A pipette's mechanical counter needs its middle digit ring, at 50,000 a year. The ring turns on a tapered plastic hub, Ø8.5 mm below and Ø8.6 mm above, inside a clear housing of 7.6 mm radius. Take the upper edge of the numerals as datum. The ring above begins at +1.3 mm and the ring below ends at −4.8 mm. Two pinions, with eight teeth of module 0.6, each thinned by 0.1 mm for backlash, turn on an axis 8.4 mm from the ring's. The upper one begins at +0.1 mm and moves this ring one digit, 36°, for each quarter turn. The lower one has all eight teeth from −5.9 to −3.9 mm, and only every second tooth runs on up to −2.8 mm. Once a turn this ring must advance it a quarter turn, and hold it still otherwise. Printed numerals must stay readable, and the torque is only a few N mm, without oil.

Centre distance and module fix the gear: 2 × 8.4 / 0.6 − 8 = 20 teeth, so a quarter turn of the pinion, two teeth, is one digit. The gear stands 1.2 mm above the datum and stays clear of the ring above.

Below it everything is stacked in one moulding. First comes a smooth drum, 2.6 mm tall and of 7.3 mm radius, for the numerals. Next is a locking disc, 1 mm thick, on which two of the pinion's long teeth rest. Last are two carry teeth, 1.1 mm tall, which turn the pinion once a turn; a notch in the disc above them lets the long teeth pass. The stack ends at −4.7 mm, 0.1 mm above the next ring.

Acetal runs dry on the hub with 0.1 mm of play a side. The teeth are short enough to mould without draft. They too are thinned by 0.1 mm, which makes 0.2 mm of backlash with the pinions. The tool parts at the drum's upper edge.

The model, in FreeCAD:

```python
"""Units ring."""

from math import acos, cos, degrees, radians, sin, tan

import FreeCAD as App
import Part
from FreeCAD import Vector

DRAFT = 0.009  # half a degree a side
PLAY = 0.1
MODULE = 0.6
RING_TEETH = 20
BACKLASH = 0.1  # taken off the thickness of each tooth
DRUM_R = 7.3
RING_TIP_R = 6.6
CARRY_R = 6.45
RING_PITCH, TENS_H = 6, 39.8
UNITS_H, TENTHS_H = TENS_H + RING_PITCH, TENS_H + 2 * RING_PITCH
DRUM_L, LOCK_L, CARRY_L, GEAR_L = 2.6, 1, 1.1, 1.2
HUB_R = 4.35

PITCH_R = MODULE * RING_TEETH / 2
BASE_R, ROOT_R = PITCH_R * cos(radians(20)), PITCH_R - 1.2 * MODULE


def polar(r, angle):
    return Vector(r * cos(radians(angle)), r * sin(radians(angle)), 0)


def hub_r(h):
    return HUB_R - DRAFT * (TENTHS_H - h)


def involute(r):
    return degrees(tan(acos(BASE_R / r)) - acos(BASE_R / r))


def half(r):
    """Half the angle that a tooth takes up at radius r."""
    return 90 / RING_TEETH - degrees(BACKLASH / 2 / PITCH_R) + involute(PITCH_R) - involute(r)


def arc(r, start, end):
    """An arc about the origin, counterclockwise between two angles."""
    return Part.Arc(polar(r, start), polar(r, (start + end) / 2), polar(r, end)).toShape()


def flank(a, side, tip_r):
    """One side of the tooth at angle a, from the root to the tip."""
    base, middle, tip = [polar(r, a + side * half(r)) for r in (BASE_R, (BASE_R + tip_r) / 2, tip_r)]
    root = polar(ROOT_R, a + side * half(BASE_R))
    return [Part.LineSegment(root, base).toShape(), Part.Arc(base, middle, tip).toShape()]


def toothed(tip_r, angles):
    """A root disc with involute teeth at the given angles."""
    edges = []
    for a, following in zip(angles, angles[1:] + [angles[0] + 360]):
        edges += flank(a, -1, tip_r)
        edges.append(arc(tip_r, a - half(tip_r), a + half(tip_r)))
        edges += reversed(flank(a, 1, tip_r))
        edges.append(arc(ROOT_R, a + half(BASE_R), following - half(BASE_R)))
    return Part.Face(Part.Wire(edges))


def notched():
    """A disc with one notch, between the two carry teeth."""
    edges = flank(27, -1, CARRY_R)
    edges.append(arc(CARRY_R, 27 - half(CARRY_R), 369 + half(CARRY_R)))
    edges += reversed(flank(9, 1, CARRY_R))
    edges.append(arc(ROOT_R, 9 + half(BASE_R), 27 - half(BASE_R)))
    return Part.Face(Part.Wire(edges))


def plate(face, z, height):
    return face.translated(Vector(0, 0, z)).extrude(Vector(0, 0, height))


def ring_gear():
    return plate(toothed(RING_TIP_R, list(range(9, 360, 18))), 0, GEAR_L)


def drum(length):
    """A number ring's drum, smooth for its printed numerals."""
    return Part.makeCone(DRUM_R - DRAFT * length, DRUM_R, length, Vector(0, 0, -length))


def carry_works():
    """Under a drum: locking disc with one notch, and two carry teeth."""
    lock = plate(notched(), -DRUM_L - LOCK_L, LOCK_L)
    carry = plate(toothed(CARRY_R, [9, 27]), -DRUM_L - LOCK_L - CARRY_L, CARRY_L)
    return lock.fuse(carry)


ring = drum(DRUM_L).fuse(carry_works()).fuse(ring_gear())
bore = Part.makeCone(
    hub_r(UNITS_H - RING_PITCH) + PLAY,
    hub_r(UNITS_H + GEAR_L) + PLAY,
    RING_PITCH + GEAR_L,
    Vector(0, 0, -RING_PITCH),
)

result = ring.cut(bore)
Part.show(result)
```
